Outer half of a split wheel for a pneumatic 2.50-4 tyre on a sewer crawler. Datum: the joint face with the inner half, on the wheel axis, z outward.

- The bead seat is 101.6 mm across and 44 mm wide in all. The inner half supplies 13 mm of that width and has a 118 mm flange.
- The inner half has four M6 threads, 10.5 mm deep, on a 52 mm circle, at 45° to the tyre valve.
- Valve stem: 7.6 mm across, 38 mm from the axis.
- A 14.96 mm sleeve on the axis stands 2 mm proud of the joint. An M6 screw through it holds the wheel on its axle.
- The tyre's side lies at z = 36; no metal may pass it.
- Worst load: 137 N of weight with 118 N of drive pull. On top of it comes the tyre's air, which presses outward on a ring from the bead seat to the tyre's widest point, about 166 mm across.
- Wet, gritty, often hosed down. 600 needed a year.

Splitting the wheel lets the tyre go on without levering its bead over a flange, so this half only has to finish the seat and carry the outer flange. The seat runs 44 - 13 = 31 mm from the joint. A 4 mm flange, 118 mm across like the inner one, ends at 35 mm, 1 mm inside the tyre's side.

It is turned from a 6061-T6 slug, then drilled and engraved. The inside is bored to 94 mm, which leaves a 3.8 mm wall under the bead and a 7 mm web at the joint. With M6 x 16 screws that web leaves 9 mm of thread in the inner half, within its 10.5 mm.

A 15 mm recess, 2 mm deep, drops over the sleeve and centres the rim before the screws go in. The valve passes through a 9 mm hole. Corners at the flange are chamfered 0.8 mm where the tyre rubs.

The air presses on π/4 × (166² - 101.6²) = 13 500 mm², so each bar pushes this half outward with 1350 N, or 340 N on each of the four screws, which they hold easily. Undone while the tyre is still hard, though, they let the rim fly at whoever holds the key, and a plain web would give no warning. So "LET AIR OUT FIRST" is engraved in the web's outer face, 0.3 mm deep in letters 4 mm high. It runs beside the two screws opposite the valve, where no screw head covers it.

The model, in CadQuery:

```python
"""Outer rim."""

import cadquery as cq

CLEARANCE = {2: 2.4, 2.5: 2.9, 3: 3.4, 4: 4.5, 5: 5.5, 6: 6.6}
LEAD_IN = 0.3
AXLE_D = 15
TYRE_X = 131
BEAD_D, BEAD_WIDTH, FLANGE_D = 101.6, 44, 118  # 4 inch rim
SPLIT_X = 122
RIM_PCD, RIM_WEB, RIM_SPIGOT, STEM_R = 52, 7, 2, 38

bead = TYRE_X + BEAD_WIDTH / 2 - SPLIT_X
top = bead + 4

outline = [
    (0, RIM_SPIGOT),
    (AXLE_D / 2, RIM_SPIGOT),
    (AXLE_D / 2, LEAD_IN),
    (AXLE_D / 2 + LEAD_IN, 0),
    (BEAD_D / 2 - 0.5, 0),
    (BEAD_D / 2, 0.5),
    (BEAD_D / 2, bead),
    (FLANGE_D / 2 - 0.8, bead),
    (FLANGE_D / 2, bead + 0.8),
    (FLANGE_D / 2, top - 0.8),
    (FLANGE_D / 2 - 0.8, top),
    (94 / 2 + 2, top),
    (94 / 2, top - 2),
    (94 / 2, RIM_WEB + 3),
    (94 / 2 - 3, RIM_WEB),
    (0, RIM_WEB),
]

part = (
    cq.Workplane("XZ")
    .polyline(outline)
    .close()
    .revolve(360, (0, 0, 0), (0, 1, 0))
    .copyWorkplane(cq.Workplane("XY", origin=(0, 0, RIM_WEB)))
    .polarArray(RIM_PCD / 2, 45, 360, 4)
    .hole(CLEARANCE[6], RIM_WEB)
    .pushPoints([(0, 0)])
    .hole(CLEARANCE[6], RIM_WEB)
    .pushPoints([(0, STEM_R)])
    .hole(9, RIM_WEB)
)

# warning beside the screws; this font size makes capitals 4 mm high
warning = cq.Workplane("XY", origin=(0, -28, RIM_WEB)).text(
    "LET AIR OUT FIRST", 5.6, -0.3, combine=False, font="Arial"
)

result = part.cut(warning)
```
